The left wall of the heated, moist chamber in a food holding cabinet. It also carries half the pans. Heights are from the kitchen floor, depths from the cabinet's front plane.

- Joins watertight to the base (162 mm high), chamber floor (224), roof (1,688) and back wall (depth 696).
- The top edge is at 1,738. A terminal shelf at that height is welded to the wall's inner face by a leg that reaches 22 mm down.
- At the front it offers a flat seat at depth 0.9 for a door seal centred 10 mm outboard of the chamber face.
- Eight M4 screws pass through that seat into a bar behind, 36 mm outboard, at heights 322, 552, 642, 833, 1,086, 1,270, 1,360 and 1,597.
- The outer case's side wall begins 51 mm outboard. Its front edge folds in over the flange, to 20 mm outboard, and the same eight screws hold it.
- Rivets with 4 mm tails carry the racks at depths 45 and 655, heights 254, 884, 1,018 and 1,648, with up to 250 N on one.
- Duct rivets: depths 186 and 514, heights 354.5, 914.5, 1,045 and 1,605.
- Salt, fat, detergent, 85 °C.
- 2,000 a year; sheets 2,500 x 1,250 mm.

Salt and detergent at 85 °C call for stainless 304. I take 0.91 mm sheet: a rivet's 250 N on a 4 mm tail bears with 250 / (4 x 0.91) = 69 MPa, a third of the yield.

One laser-cut blank with a single fold makes the whole wall, so no seam crosses the chamber face. It runs from the base to the shelf, 1,576 mm, and fits the sheet.

The fold turns outward at the front and gives a flange 47 mm wide. That holds the seal's seat and the screw line, and stops 4 mm short of the outer case's side wall. The screw holes are 5.2 mm, so the M4 screws pass freely into the bar behind.

At the rear the wall runs 20 mm past the back's plane. The back's folded edge lies against that strip, which gives the weld two surfaces side by side. The sixteen rivet holes are 4.1 mm, a close fit for the tails before they are spread.

The model, in FreeCAD:

```python
"""Left liner."""

import FreeCAD as App
import Part
from FreeCAD import Vector

SKIN = 0.91
HEAVY = 1.9
PAD = 4.76
WIDE_CLEAR = 5.2
CASTOR_H = 155.5
DECK = CASTOR_H + PAD + HEAVY
W = 700
JAMB_X = 334
DOOR_H = 740
DOOR_ZS = UPPER, LOWER = 968, 204
HINGE_ZS = (10, 521)
HINGE_SCREW_ZS = (84, 108, 132)
LATCH_OFF = 23
LATCH_PITCH = 90
LATCH_ZS = (UPPER + DOOR_H / 2 - LATCH_OFF, LOWER + DOOR_H / 2 + LATCH_OFF)
LINER_X = 298
LINER_Y = 696
LINER_TOP = 1738
LAP = 20
MID_Y = 350
UPRIGHT_Z = 25
UPRIGHT_KEYS = (25, 655)
HANGER_L = 610
DUCT_W = 300
DUCT_ZS = (985, 294.5)
DUCT_KEYS = (60, 620)
DUCT_LIP = 26
SPACER_TAIL = 4
BOTH = (-1, 1)

# Hole centres on the wall, as (y from MID_Y, z)
SPACERS = [(s * HANGER_L / 2, z + UPRIGHT_Z + k) for z in DOOR_ZS for s in BOTH for k in UPRIGHT_KEYS]
DUCT_SPACERS = [(s * (DUCT_W + DUCT_LIP + 2) / 2, z + k) for z in DUCT_ZS for s in BOTH for k in DUCT_KEYS]

# Hole centres on the front flange, as (x, z)
STRIKE_SCREWS = [(-JAMB_X, z + s * LATCH_PITCH / 2) for z in LATCH_ZS for s in BOTH]
JAMB_SCREWS = [(-JAMB_X, z + k + HINGE_SCREW_ZS[1]) for z in DOOR_ZS for k in HINGE_ZS]


def pierce(axis, places, d, reach=10):
    return [Part.makeCylinder(d / 2, 2 * reach, p - axis * reach, axis) for p in places]


# Bent sheet: a front flange and a side wall
bend = Vector(-LINER_X - 2 * SKIN, 3 * SKIN, DECK)
flange_out = Vector(-(W / 2 - 5), SKIN, DECK)
flange_in = Vector(-(W / 2 - 5), 2 * SKIN, DECK)
wall_out = Vector(-LINER_X, LINER_Y + LAP, DECK)
wall_in = Vector(-LINER_X - SKIN, LINER_Y + LAP, DECK)
profile = Part.Wire([
    Part.makeLine(flange_out, Vector(bend.x, SKIN, DECK)),
    Part.makeCircle(2 * SKIN, bend, Vector(0, 0, 1), 270, 360),
    Part.makeLine(Vector(-LINER_X, bend.y, DECK), wall_out),
    Part.makeLine(wall_out, wall_in),
    Part.makeLine(wall_in, Vector(-LINER_X - SKIN, bend.y, DECK)),
    Part.makeCircle(SKIN, bend, Vector(0, 0, 1), 270, 360),
    Part.makeLine(Vector(bend.x, 2 * SKIN, DECK), flange_in),
    Part.makeLine(flange_in, flange_out),
])
side = Part.Face(profile).extrude(Vector(0, 0, LINER_TOP - DECK))

wall_holes = [Vector(-LINER_X, MID_Y + y, z) for y, z in SPACERS + DUCT_SPACERS]
flange_holes = [Vector(x, 0, z) for x, z in STRIKE_SCREWS + JAMB_SCREWS]
side = side.cut(pierce(Vector(1, 0, 0), wall_holes, SPACER_TAIL + 0.1))
side = side.cut(pierce(Vector(0, 1, 0), flange_holes, WIDE_CLEAR))

result = side
Part.show(result)
```
